This arm carries one motor of a folding quadcopter and leads its three 0.9 mm wires into the body. From the hinge axis, with x along the arm and z up from the motor housing's underside, the motor stands at (88, 5.5) on z 6, with a 15.2 mm base, three M1.6 holes on a 9 mm circle and a 17.8 mm bell; the body gives a 5.6 mm upper bearing from z 11.8 to 15.9, a lower post up to z 6.2 that a separate underside cover runs on, and a ledge that keeps the first 26 mm above z 3.8. A sprung nose of 1.45 mm radius, reaching to 4.85 mm from the axis, must click at 146° and 271.4°, a 9 mm washer presses on the hub's top at z 11.4, and a 20 N sideways push at the motor, held by a stop 6.3 mm from the axis, must not break the arm (100,000 a year).

An ABS moulding open from below gives a light beam and a wire channel in one, and the separate cover closes it.

The beam is 8.4 mm wide and up to 14 mm high, with 1.3 mm walls. About 12 mm from the hinge, only 7.3 mm of wall height is left over the ledge. There the push gives 20 x 76 / 55 mm³ = 28 MPa, which ABS can take. Nearer the hinge the walls are lined to 2.1 mm, measured along y, since the arm bears on its stop there with 20 x 88 / 6.3 = 280 N. But the beam's first 9 mm slant by 31°, so square across it is only 7 mm wide there, with 1.8 mm walls. It's weakest there, about 6 mm from the hinge: the push gives 20 x 82 / 51 mm³ = 32 MPa, still under the 40 MPa or so at which ABS yields. That spot needs a test.

A 5.4 mm trunnion turns in the upper bearing. Its 3 mm bore passes the three wires, which fill a 1.9 mm circle.

The motor sits in a cup with an 18.4 mm bore, 0.3 mm clear of the bell all round. A step 0.8 mm deep centres its base, and the screws come from below. Two notches, 0.35 mm deep, are moulded into the hub for the click.

The part in build123d (millimetres):

```python
"""Rear arm left."""

import functools
import math
from build123d import *

DRAFT = math.tan(math.radians(1))
RIB_DRAFT = math.tan(math.radians(0.7))
CORNER_R = 0.5
ROOT_R = 0.3
GATE_ROOM = 0.45  # depth of a pocket that takes the stub of a neighbour's gate
FAR = 200  # beyond everything
REAR = dict(hinge=(26, 48, 7.5), angle=34, length=88, offset=5.5, ramp=(26, 33), ridge=(11, 23), screws=(17, 62), fold=-125.4, trunnion=16.2)
ARM_HALF, ARM_SIDE, ARM_TOP, RIDGE_HALF = 4.2, 11.4, 14, 1.8
HUB_R, HUB_Z0, HUB_Z1 = 5.5, 3.8, 11.4
ARM_WALL, HUB_WALL, ROOT_WALL, ROOT_END = 1.3, 1.8, 2.1, 11
CUP_R, CUP_H, CUP_BORE, CUP_FLOOR = 10.3, 10.5, 18.4, 6
PILOT_H, PILOT_PLAY = 0.8, 0.1  # the step in the cup that centres the motor's base
COVER_T, COVER_GAP, COVER_SEAT = 1.1, 0.1, 6.6
SOLE_T, SOLE_SCREW = 2.3, (0.4, 6.3)  # the cover under the motor cup, which carries the leg or foot
TRUNNION_D = 5.4
WIRE_BORE = 3
HUB_ROOM = 5
TRUNNION_R = 0.2  # at its root, inside the wave washer
STUB_H = 2.4
NOTCH_R = 1.6
NOTCH_DEPTH = 0.35
MOTOR_BASE_D = 15.2
MOTOR_PCD = 9
MOTOR_LEADS = 6.6
BIG, SMALL = dict(pilot=1.3, hole=2, boss=3.6, sink=3.7), dict(pilot=1.1, hole=1.7, boss=3, sink=3.1)


def inset(points, t):
    """An anticlockwise polygon with every side moved inward by t."""
    moved = []
    for a, b, c in zip(points[-1:] + points[:-1], points, points[1:] + points[:1]):
        (ux, uy), (vx, vy) = [((p[1] - q[1]) / math.dist(p, q), (q[0] - p[0]) / math.dist(p, q)) for p, q in ((a, b), (b, c))]
        k = t / (1 + ux * vx + uy * vy)
        moved.append((b[0] + k * (ux + vx), b[1] + k * (uy + vy)))
    return moved


def twins(*corners):
    """These corners of the +x half of an outline, and their mirror images."""
    return [*corners, *(-1 - k for k in corners)]


def both(half):
    """A whole outline from its +x half."""
    return [*half, *((-x, y) for x, y in half[::-1] if x)]


def polar(r, angle, about=(0, 0)):
    return about[0] + r * math.cos(math.radians(angle)), about[1] + r * math.sin(math.radians(angle))


def outline_wire(points, r=0.0, corners=()):
    """A closed outline through points in space, with a radius at these of its corners."""
    wire = Wire.make_polygon(points)
    if not (r and corners):
        return wire
    face = Face(wire)
    return face.fillet_2d(r, [face.vertices().sort_by_distance(points[k])[0] for k in corners]).outer_wire()


def prism(points, *levels, r=0.0, corners=()):
    """A polygon drawn through levels (z, inset), with a radius at these of its corners."""
    return Solid.make_loft([outline_wire([(x, y, z) for x, y in inset(points, t)], r, corners) for z, t in levels], ruled=True)


def block(x0, x1, y0, y1, z0, z1):
    (x0, x1), (y0, y1), (z0, z1) = sorted((x0, x1)), sorted((y0, y1)), sorted((z0, z1))
    return Solid.make_box(x1 - x0, y1 - y0, z1 - z0, Plane((x0, y0, z0)))


def rib(x0, x1, y0, y1, root, tip, draft=RIB_DRAFT):
    """A block of these sizes at its tip, with draft from its root."""
    (x0, x1), (y0, y1) = sorted((x0, x1)), sorted((y0, y1))
    return prism([(x0, y0), (x1, y0), (x1, y1), (x0, y1)], (root, -draft * abs(tip - root)), (tip, 0))


def rod(root, tip, d, draft=RIB_DRAFT):
    """A boss or core pin between two points, d across at its tip."""
    way = Vector(tip) - Vector(root)
    plane = Plane(root, z_dir=way)
    return Solid.make_cone(d / 2 + draft * way.length, d / 2, way.length, plane) if draft else Solid.make_cylinder(d / 2, way.length, plane)


def post(x, y, root, tip, d, draft=RIB_DRAFT):
    return rod((x, y, root), (x, y, tip), d, draft)


def on_level(edges, z):
    """Those of the edges that lie in one level."""
    return [e for e in edges if all(abs((e @ u).Z - z) < 0.001 for u in (0, 0.5, 1))]


def rooted(floor, *solids, way=1, r=ROOT_R):
    """Ribs and bosses that stand on a level floor (1) or hang from it (-1), each with a radius round its root."""
    land = block(-FAR, FAR, -FAR, FAR, floor, floor - way * FAR)
    joined = [solid.fuse(land) for solid in solids]
    return [s.fillet(r, [e for e in on_level(s.edges(), floor) if e.length < FAR]).cut(land) for s in joined]


def along(profile, y0=-FAR, y1=FAR):
    """A front profile (x, z) drawn lengthwise."""
    return Solid.extrude(Face(Wire.make_polygon([(x, y0, z) for x, z in profile])), (0, y1 - y0, 0))


def boss(x, y, root, tip, screw=BIG, depth=5.5):
    """A screw boss with its pilot hole and lead-in: the boss, and what is cut from it."""
    way = math.copysign(1, root - tip)
    lead_in = post(x, y, tip - 0.1 * way, tip + 0.3 * way, screw["pilot"] - 0.1, 0.8)
    return post(x, y, root, tip, screw["boss"]), [post(x, y, tip, tip + way * depth, screw["pilot"], 0), lead_in]


def hub_notches(arm):
    """The detent's notches for the open and the folded arm, and the lead-in under each."""
    spots = [polar(HUB_R - NOTCH_DEPTH + NOTCH_R, 180 - arm["angle"] - fold) for fold in (0, arm["fold"])]
    return [post(x, y, HUB_Z1 + 1, HUB_Z0 - 1, 2 * NOTCH_R - 0.1) for x, y in spots], [post(x, y, HUB_Z0 - 0.1, HUB_Z0 + 0.9, 2 * NOTCH_R - 0.06, 0.55) for x, y in spots]


def sole_screws(arm):
    return [(arm["length"] + SOLE_SCREW[0], arm["offset"] + s * SOLE_SCREW[1]) for s in (1, -1)]


def arm_form(arm, t=0.0, cup_top=CUP_H, r=0.0):
    """Hub, beam and motor cup of an arm, t under its surface and open below, with a radius along the beam's back."""
    length, offset, (r0, r1) = arm["length"], arm["offset"], arm["ridge"]
    foot = -1 - t

    def section(x, y, side, top):
        half = lambda z: ARM_HALF - DRAFT * z
        outline = both([(half(-1), -1), (half(side), side), (RIDGE_HALF, top)])
        return outline_wire([(x, y + u, foot if z < 0.5 else z) for u, z in inset(outline, t)], r, twins(1, 2))

    low = (ARM_SIDE - 0.3, ARM_SIDE - 0.1)
    crank = [(0, 0, *low), (9, offset, *low)] if offset else [(0, 0, *low)]
    stations = [*crank, (r0, offset, *low), (r1, offset, ARM_SIDE, ARM_TOP), (length - 13.5 - t / 2, offset, ARM_SIDE, ARM_TOP),
                (length - 10.4 - t / 2, offset, CUP_H - 0.6, CUP_H - 0.3), (length - 6, offset, CUP_H - 0.6, CUP_H - 0.3)]
    beam = Solid.make_loft([section(*s) for s in stations], ruled=True)
    hub = post(0, 0, foot, HUB_Z1 - t, 2 * (HUB_R - t * HUB_WALL / ARM_WALL))
    cup = post(length, offset, foot, cup_top, 2 * (CUP_R - t - RIB_DRAFT * cup_top))
    return beam, hub, cup


def under_arm(arm, lift=0.0):
    """All that lies under an arm: its root is raised over the hinge's ledge."""
    a, b = arm["ramp"]
    return along([(-FAR, -FAR), (FAR, -FAR), (FAR, lift), (b + lift / 4, lift), (a + lift / 4, HUB_Z0 + lift), (-FAR, HUB_Z0 + lift)])


def arm_room(arm, t, r=0.0):
    """The channel inside an arm, t under its surface and with a radius in its corners; it passes under the floor of the motor cup."""
    beam, hub, cup = arm_form(arm, t, CUP_FLOOR - t, r)
    cup = cup.fillet(r, on_level(cup.edges(), CUP_FLOOR - t)) if r else cup
    return beam.cut(post(arm["length"], arm["offset"], CUP_FLOOR - t, 20, CUP_BORE + 2 * t + 0.1, 0)).fuse(hub, cup)


def root_lining(arm):
    """Thickens hub and beam over the cover, where the arm bears on its stop."""
    ledge, over_bearing = HUB_Z0 + COVER_T + COVER_GAP, HUB_Z0 + STUB_H + 0.3
    beam, hub, _ = arm_form(arm, ARM_WALL / 2)
    beam &= along([(0, ledge), (ROOT_END - 0.5, ledge), (ROOT_END + 1, ARM_TOP), (0, ARM_TOP)])
    lining = beam.cut(arm_form(arm, ARM_WALL)[1]).fuse(hub & block(-FAR, FAR, -FAR, FAR, over_bearing, FAR))
    return lining.cut(arm_form(arm, ROOT_WALL)[0], post(0, 0, 0, HUB_Z1 - ARM_WALL, HUB_ROOM))


def arm_body(arm):
    length, offset, top = arm["length"], arm["offset"], arm["trunnion"]
    beam, hub, cup = arm_form(arm)
    bosses = [boss(x, offset, 12.1 if x < arm["ridge"][1] else 13.3, COVER_SEAT, SMALL, 4.2) for x in arm["screws"]]
    bosses += [boss(x, y, CUP_FLOOR - 0.5, SOLE_T, SMALL, 4) for x, y in sole_screws(arm)]
    notches, lead_ins = hub_notches(arm)
    bell_room = post(length, offset, 20, CUP_FLOOR + PILOT_H, CUP_BORE)
    with BuildPart() as part:
        add([beam, hub, cup, *rooted(HUB_Z1, post(0, 0, HUB_Z1 - 0.5, top, TRUNNION_D), r=TRUNNION_R)])
        chamfer(part.edges().filter_by(GeomType.CIRCLE).filter_by_position(Axis.Z, top - 0.01, top + 0.01), 0.4)
        add([arm_room(arm, ARM_WALL, ARM_WALL / 2), bell_room.fillet(CORNER_R, on_level(bell_room.edges(), CUP_FLOOR + PILOT_H)), post(length, offset, CUP_H, CUP_FLOOR, MOTOR_BASE_D + PILOT_PLAY)], mode=Mode.SUBTRACT)
        add([under_arm(arm), *notches, *lead_ins], mode=Mode.SUBTRACT)
        add(rib(length, length + CUP_R - ARM_WALL + GATE_ROOM, offset - 1.2, offset + 1.2, -1, COVER_T + 0.3), mode=Mode.SUBTRACT)  # for the stub of the cover's gate
        add([root_lining(arm), *(b for b, _ in bosses)])
        add([post(*polar(8.6, a, (length, offset)), CUP_FLOOR - 0.5, SOLE_T, 2) for a in (45, -45, 140, -140)])  # they take the landing load from the sole
        add([post(0, 0, 20, HUB_Z1 - 2, WIRE_BORE), *(h for _, holes in bosses for h in holes)], mode=Mode.SUBTRACT)
        with BuildSketch(Plane.XY.offset(CUP_FLOOR + PILOT_H)):  # the motor's face: 3 x M1.6 on a circle of 9, its shaft's clip and its leads
            with Locations((length, offset)):
                Circle(2.3)
                with PolarLocations(MOTOR_PCD / 2, 3):
                    Circle(0.9)
                with Locations((-MOTOR_LEADS - 0.2, 0)):
                    RectangleRounded(2.6, 3.8, 0.6)
        extrude(amount=-ARM_WALL - PILOT_H, mode=Mode.SUBTRACT)
    return part.part


@functools.cache
def make_rear_arm_left():
    return arm_body(REAR)


result = make_rear_arm_left()
```
